Nine of these work in each pump, so plan for 10,800 a year. The piston slides in a hardened 24 mm bore, 79 mm deep from mouth to floor, and pumps mineral oil at up to 350 bar, 1,800 strokes a minute.

Its outer end swivels in a bronze slipper with a 20 mm spherical socket, whose lip closes 3.5 mm past the ball centre. The slipper tilts up to 20° to the piston's axis, so the 15.8 kN of oil force brings 5.8 kN of side force at the ball. Measured along the bore, the ball centre moves between 44.8 and 14.1 mm in front of the mouth.

The slipper needs pressure oil from the cylinder through a 1.5 mm hole in the middle of its socket, at every tilt. On the suction stroke the slipper pulls the piston out, so weight matters. No seal rings: leakage is limited by the fit.

Ball and skirt both slide under load, so the piston is turned from 16MnCr5, case-hardened and ground.

- The skirt is 23.97 mm, which leaves 0.03 mm of play. The piston reaches 91 mm past the ball centre: 46 mm stay guided at full extension, and 2 mm remain before the floor.
- The neck is 14 mm. Above about 15 mm it would meet the slipper's lip at 20°. At its root, 9 mm from the ball centre, bending gives 193 MPa and thrust 108 MPa, about 300 together.
- A 14 mm hole, 70 mm deep, removes 85 g. The price is more oil to compress each stroke.
- A 3 mm drilling carries oil on to the ball. The ball's end is cut flat, 8 mm across, which spans 23° each way, so the slipper's hole stays connected at 20°.

CAD program (OpenSCAD, mm):

```openscad
// Piston.

$fn = 96;

EDGE = 0.5;
PLAY = 0.03;
PISTON_D = 24;
PISTON_L = 91;
BALL_R = 9.98;
NECK_R = 7;
HOLLOW_D = 14;
HOLLOW_L = 70;
OIL_HOLE = 3;
DRILL_POINT = tan(20) / 2;
EPS = 0.01;

function leg(hypotenuse, side) = sqrt(hypotenuse^2 - side^2);

// Points on an arc around the origin, both ends included.
function arc(r, from, to, steps) =
    [for (i = [0:steps]) let (a = from + (to - from) * i / steps) [r * cos(a), r * sin(a)]];

// A drilled hole with its point, from the origin up along z.
module drill(d, depth) {
    rotate_extrude()
        polygon([[0, -EPS], [d / 2, -EPS], [d / 2, depth], [0, depth + d * DRILL_POINT]]);
}

PISTON_R = (PISTON_D - PLAY) / 2;
BALL_FLAT_R = 4;
BALL_FLAT_Z = -leg(BALL_R, BALL_FLAT_R);
PISTON_BALL = concat(
    arc(BALL_R, -acos(BALL_FLAT_R / BALL_R), 0, 24),
    arc(BALL_R, 2, acos(NECK_R / BALL_R), 16)
);
PISTON_SKIRT = [
    [NECK_R, 9],
    [PISTON_R - EDGE, 14],
    [PISTON_R, 15],
    [PISTON_R, PISTON_L - 1],
    [PISTON_R - EDGE, PISTON_L]
];

module piston() {
    difference() {
        rotate_extrude()
            polygon(concat([[0, BALL_FLAT_Z]], PISTON_BALL, PISTON_SKIRT, [[0, PISTON_L]]));

        translate([0, 0, PISTON_L])
            rotate([180, 0, 0])
                drill(HOLLOW_D, HOLLOW_L);

        translate([0, 0, BALL_FLAT_Z])
            drill(OIL_HOLE, PISTON_L - HOLLOW_L + 10);
    }
}

piston();
```
